Two small wheels carry a toy dog of up to 280 g over hard indoor floors, and each needs a tyre, 400,000 a year in all. The axle lies 8 mm above the floor; the nylon rim is 13 mm in diameter and 3 mm wide, with a ridge round its middle that is 0.6 mm high, 1.8 mm wide at the foot and 0.8 mm at the top. A flat for the rim's gate, 6.45 mm from the axle, breaks the ridge over about 6 mm. The wheel runs in a slot that leaves 1.9 mm on one side of the rim's middle and, at its narrowest, 1.7 mm on the other. The tyre must grip the floor with up to 2.75 N on it, stay on the rim when a child picks at it, and slip round the rim before a blocked wheel harms the gears.

The axle height fixes the outside at 16 mm as moulded; on the rim it stretches to about 16.25 mm, which lifts the axle by a harmless 0.12 mm. What is left to choose is the grip on the rim, which has to be firm sideways and modest in rotation.

A groove in the bore fits over the ridge and keeps the tyre from walking off. The bore is 12.7 mm, so the ring is stretched by only 0.3/12.7 = 2.4%. That holds it in normal running yet lets it slide round when the wheel is blocked; the slip torque has to be confirmed by test. The hold against a child's fingers is too weak as drawn: to lift over the ridge the bore need only stretch from 12.7 to 14.2 mm, or 12%, which takes a few newtons in soft TPE, while the usual pull test for toys goes up to 90 N. The slot's sides help to keep the tyre on, but not at the bottom, where it stands out by 2.5 mm. They must be carried down beside the tyre to 1 mm above the floor, so that it can't slip off sideways there and fingers find too little to grip; its grip on the rim stays as it is. A loose tyre is small enough to choke on, so a pull test must be passed before the toy is sold.

TPE grips hard floors and moulds on ordinary injection machines, without the curing time of rubber. It is soft enough to be stripped off the core despite the groove. The wall is 1.65 mm thick, and 1.05 mm over the groove. At 2.8 mm wide the tyre clears the slot by about 0.3 mm at the narrowest place, and its outer edges are rounded with 0.6 mm.

The part in build123d (millimetres):

```python
"""Tyre, about its axle. z runs outward from midway between the two wheels, so the middle of rim and tyre lies at z = 6.7."""

from build123d import *

TYRE_D = 16
WHEEL_D = 13
WHEEL_Y = (5.2, 8.2)
TREAD = sum(WHEEL_Y) / 2
RIDGE = 0.6
TYRE_GRIP = 0.3  # it slips on its wheel before the bevel teeth come to harm
FAR = 46  # well beyond the tyre, so that the bore is cut right through


def turned(*profile):
    """A body of revolution about z through (radius, z)."""
    with BuildPart() as body:
        with BuildSketch(Plane.XZ):
            Polygon(*profile, align=None)
        revolve(axis=Axis.Z)
    return body.part


def ridge(radius):
    """The ring that keeps a tyre on its wheel; (radius, z)."""
    return [(radius, TREAD - 0.9), (radius + RIDGE, TREAD - 0.4), (radius + RIDGE, TREAD + 0.4), (radius, TREAD + 0.9)]


with BuildPart() as tyre:
    with Locations((0, 0, TREAD)):
        Cylinder(TYRE_D / 2, WHEEL_Y[1] - WHEEL_Y[0] - 0.2)
    fillet(tyre.edges().filter_by(GeomType.CIRCLE), 0.6)
    r = (WHEEL_D - TYRE_GRIP) / 2
    add(turned((0, 0), (r, 0), *ridge(r), (r, FAR), (0, FAR)), mode=Mode.SUBTRACT)

result = tyre.part
```
